- A wall across a duct, with vacuum down to -75 kPa in front and exhaust air behind. It also carries the rear ends of two ejector cartridges.
- Datum: the duct's middle; y across, x from the wall's front face.
- Duct: milled to 62 x 31 mm with 10.5 mm corners. The wall slides in from the open end with a 48 x 3 O-ring. The milled length ends at x = 15.8.
- Cartridges at y = ±10: tails 15 mm in diameter pass right through. Each has an O-ring at x = 6, and an 18 mm shoulder that the air, at 6 bar on a 12 mm nose, presses against the front face.
- M5 screws at y = ±23.5 run inside 8 mm spacers that bear on the front, and pull 2.5 kN each. Their heads sit on 9 mm bonded seals behind.
- It is taken out for repairs.
- 600 a year.

Three kinds of seal meet in this plate, so it needs true faces and bores: 6061-T6, milled.

- The outline leaves 0.15 mm on each side in the duct, so it slides but stays central enough for its ring.
- The O-ring's groove is 4 mm wide and leaves 2.3 mm for the 3 mm cord, a squeeze of about 0.7 mm.
- At 14 mm thick, the plate covers the cartridges' O-rings at x = 6 and stays within the milled seat.
- The tail bores are 15 mm, with sloped mouths that lead the rings in.
- Counterbores 2 mm deep hold the spacers in line. They end 3 mm before the O-ring's groove, so the wall between screw hole and groove stays 2.4 mm thick.
- The back face is left flat for the bonded seals.
- Vacuum draws the plate onto the spacers with about 1,470 mm² (the duct less the tails) x 0.075 MPa = 110 N. Against the screws, the air pushes on the two cartridges with 2 x 113 mm² x 0.6 MPa = 136 N, little beside 5 kN of clamping.

The model, in FreeCAD:

```python
"""Rear housing. x from its front face, z from the duct's middle."""

import math
import FreeCAD as App
import Part
from FreeCAD import Vector

LEAD_IN, SEAL_LEAD_ANGLE = 0.3, 30  # at the mouth of a seat; a mouth that an O-ring passes slopes at this angle
HEIGHT = 54
WEB = 3
ROOF = 4
CHAMBER_TOP = 17
DUCT_WIDTH, DUCT_R = 61, 10
DUCT_BOTTOM = CHAMBER_TOP + WEB
DUCT_HEIGHT = HEIGHT - ROOF - DUCT_BOTTOM
DUCT_SEAT_STOCK = 0.5
CARTRIDGE_Y = 10
TAIL_D = 15
RING_LEAD = 0.6
REAR_THICKNESS, REAR_PLAY, REAR_LEAD = 14, 0.15, 1
DUCT_RING_GLAND = 2.3
DUCT_GROOVE_WIDTH = 4
DUCT_GROOVE_X = 7
TIE_CLEAR = 5.5
TIE_Y = 23.5
SPACER_SEAT_D = 8.2
SPACER_SEAT_DEPTH = 2
X_AXIS = Vector(1, 0, 0)


def seal_lead_length(size):
    return size / math.tan(math.radians(SEAL_LEAD_ANGLE))


def cartridge_seat(y, d, depth):
    """A reamed bore from x = 0 into the housing, with the lead-in for an O-ring."""
    mouth = Vector(0, y, 0)
    bore = Part.makeCylinder(d / 2, depth, mouth, X_AXIS)
    lead = Part.makeCone(d / 2 + RING_LEAD, d / 2, seal_lead_length(RING_LEAD), mouth, X_AXIS)
    return bore.fuse(lead).removeSplitter()


def spacer_seat(y, depth):
    """A tie screw's hole from x = 0 into the housing, with the counterbore that holds its spacer."""
    mouth = Vector(0, y, 0)
    hole = Part.makeCylinder(TIE_CLEAR / 2, depth, mouth, X_AXIS)
    counterbore = Part.makeCylinder(SPACER_SEAT_D / 2, SPACER_SEAT_DEPTH, mouth, X_AXIS)
    lead = Part.makeCone(SPACER_SEAT_D / 2 + LEAD_IN, SPACER_SEAT_D / 2, LEAD_IN, mouth, X_AXIS)
    return hole.multiFuse([counterbore, lead]).removeSplitter()


def seat_block(x, length, inset=0):
    """The ejector's seat in the duct, about the duct's middle, as a block from x on."""
    grow = DUCT_SEAT_STOCK - inset
    half_width, half_height = DUCT_WIDTH / 2 + grow, DUCT_HEIGHT / 2 + grow
    block = Part.makeBox(length, 2 * half_width, 2 * half_height, Vector(x, -half_width, -half_height))
    corners = [e for e in block.Edges if abs(e.Vertexes[0].X - e.Vertexes[1].X) > length / 2]
    return block.makeFillet(DUCT_R + grow, corners)


housing = seat_block(0, REAR_THICKNESS, REAR_PLAY)
rear_edges = [e for e in housing.Edges if e.CenterOfMass.x > REAR_THICKNESS - 0.001]
housing = housing.makeChamfer(REAR_LEAD, rear_edges)

groove_start = DUCT_GROOVE_X - DUCT_GROOVE_WIDTH / 2
groove = seat_block(groove_start, DUCT_GROOVE_WIDTH).cut(
    seat_block(groove_start, DUCT_GROOVE_WIDTH, DUCT_RING_GLAND)
)
housing = housing.cut(groove)

for side in (1, -1):
    housing = housing.cut(cartridge_seat(side * CARTRIDGE_Y, TAIL_D, REAR_THICKNESS))
    housing = housing.cut(spacer_seat(side * TIE_Y, REAR_THICKNESS))

result = housing.removeSplitter()
Part.show(result)
```
